Keep a toothed belt from walking off its pulley. Each cylinder needs one of these at each side of the pulley, so 1,200 a year.

From the pulley's axis: the pulley is 56 mm across its teeth and 27 wide, and the belt's back is 59.3 mm across. The shaft is 16 mm. On one side a shaft shoulder with a flat face 19 mm across clamps the stack; on the other a 22 mm washer does, under an M6 screw. During tightening a pin spanner holds the pulley by two 4 mm holes, 27 mm apart through the axis, and must reach them from the washer side.

Near the shoulder side, fixed screw heads leave a free circle of 66.9 mm. The drive turns at up to 3,000 rpm under a closed cover. The belt rubs lightly on the sides.

The ring must stand above the belt's back at 59.3 mm and stay inside the 66.9 mm circle. At 62 mm it rises 1.35 mm over the belt and keeps 2.45 mm from the screw heads.

It is a flat ring, so I laser-cut it from 2 mm stainless sheet. It needs no plating, and the belt rubs on clean metal. Tumbling afterwards takes off the burrs, which would cut the belt's edges.

The bore is 16.3 mm. It slides freely on the shaft and still leaves a 1.35 mm wide ring under the 19 mm shoulder for clamping. Two holes of 4.3 mm, 27 mm apart, let the spanner's pins through to the pulley. Only the washer side needs them, but with the holes in every ring one part serves both sides and cannot be fitted wrongly.

The model, in CadQuery:

```python
"""Pulley flange."""

import cadquery as cq

guard_d, guard_bore, guard_t = 62, 16.3, 2  # the screw pulley's flanges
spanner_free = 4.3
spanner_span = 27
spanner_holes = [(0, side * spanner_span / 2) for side in (1, -1)]

result = (
    cq.Workplane("XY")
    .circle(guard_d / 2)
    .circle(guard_bore / 2)
    .extrude(guard_t)
    .faces(">Z")
    .workplane(origin=(0, 0, guard_t))
    .pushPoints(spanner_holes)
    .hole(spanner_free)
)
```
